The base of an operator's console links a sheet-metal housing to the post below it. Heights are from the console's underside, the rest from the post's axis. Below is a collar with a flat top of 62 mm diameter, a 30 mm cable bore and four M5 threads on a 46 mm circle, at 45° to the console's sides. The steel housing's inner faces lie 101.5 mm to each side and 68.5 mm in front. At the back, 70 mm from the axis, a removable cover seats, with M4 screws 80 mm to each side at 25 mm height. A person may push the console's top, 238 mm up, with 150 N. Sixty are needed yearly, for indoor use.

All of the push passes through this plate into a collar only 62 mm wide: 150 × 0.238 = 36 N m. A sideways push is the worst, since the walls that then hold the plate are farthest from the collar. Beside the collar the moment can't spread over the plate's whole depth, so I count only the collar's 62 mm. With half of the moment on each side of the collar, 4.76 mm sees 18,000/234 = 77 MPa. Thin 1.5 mm sheet would see about 770 MPa, past the 235 MPa yield, so the floor is thicker than a housing would need.

I laser-cut it from S235, which welds to the housing, and bend it once. The rear edge turns up to 34 mm; it stiffens the open side and gives the cover a seat. Two 5.4 mm holes in it take pressed-in M4 nuts. The bend's inside radius is 5 mm, so the holes at 25 mm height lie on flat metal.

In the floor are the 30 mm cable hole and four 5.5 mm holes for the collar's screws.

The part in CadQuery (millimetres):

```python
"""Console floor."""

import math
import cadquery as cq

SIDES = (-1, 1)
CLEARANCE = {3: 3.4, 4: 4.5, 5: 5.5, 6: 6.6, 8: 9}
CLINCH = {3: (4.2, 6.3, 1.5), 4: (5.4, 7.9, 2)}  # self-clinching nuts: hole, body, height
SHEET = 1.52


def square_on(circle):
    """Four points at 45 degrees on a bolt circle."""
    return [(s * circle / math.sqrt(8), t * circle / math.sqrt(8)) for s in SIDES for t in SIDES]


CABLE_WAY = 30
COLLAR_PCD = 46
CONSOLE_W = 206
CONSOLE_H = 238
CONSOLE_D = 140
CONSOLE_FLOOR_T = 4.76
CONSOLE_FLOOR_R = 5
CONSOLE_FLOOR_LIP = 34
BACK_SCREW_X, BACK_SCREW_ZS = 80, (25, CONSOLE_H - 17)

LOW_BACK_SEATS = [(s * BACK_SCREW_X, BACK_SCREW_ZS[0]) for s in SIDES]

front = SHEET - CONSOLE_D / 2
back = CONSOLE_D / 2
inside = back - CONSOLE_FLOOR_T
bend = CONSOLE_FLOOR_T + CONSOLE_FLOOR_R

floor = (
    cq.Workplane("YZ")
    .moveTo(front, 0)
    .lineTo(back - bend, 0)
    .tangentArcPoint((back, bend), relative=False)
    .lineTo(back, CONSOLE_FLOOR_LIP)
    .lineTo(inside, CONSOLE_FLOOR_LIP)
    .lineTo(inside, bend)
    .tangentArcPoint((back - bend, CONSOLE_FLOOR_T), relative=False)
    .lineTo(front, CONSOLE_FLOOR_T)
    .close()
    .extrude(CONSOLE_W / 2 - SHEET, both=True)
)

floor_holes = (
    cq.Workplane("XY")
    .circle(CABLE_WAY / 2)
    .pushPoints(square_on(COLLAR_PCD))
    .circle(CLEARANCE[5] / 2)
    .extrude(CONSOLE_FLOOR_T)
)
back_holes = (
    cq.Workplane("XZ", origin=(0, CONSOLE_D / 2, 0))
    .pushPoints(LOW_BACK_SEATS)
    .circle(CLINCH[4][0] / 2)
    .extrude(2 * CONSOLE_FLOOR_T)
)

result = floor.cut(floor_holes).cut(back_holes)
```
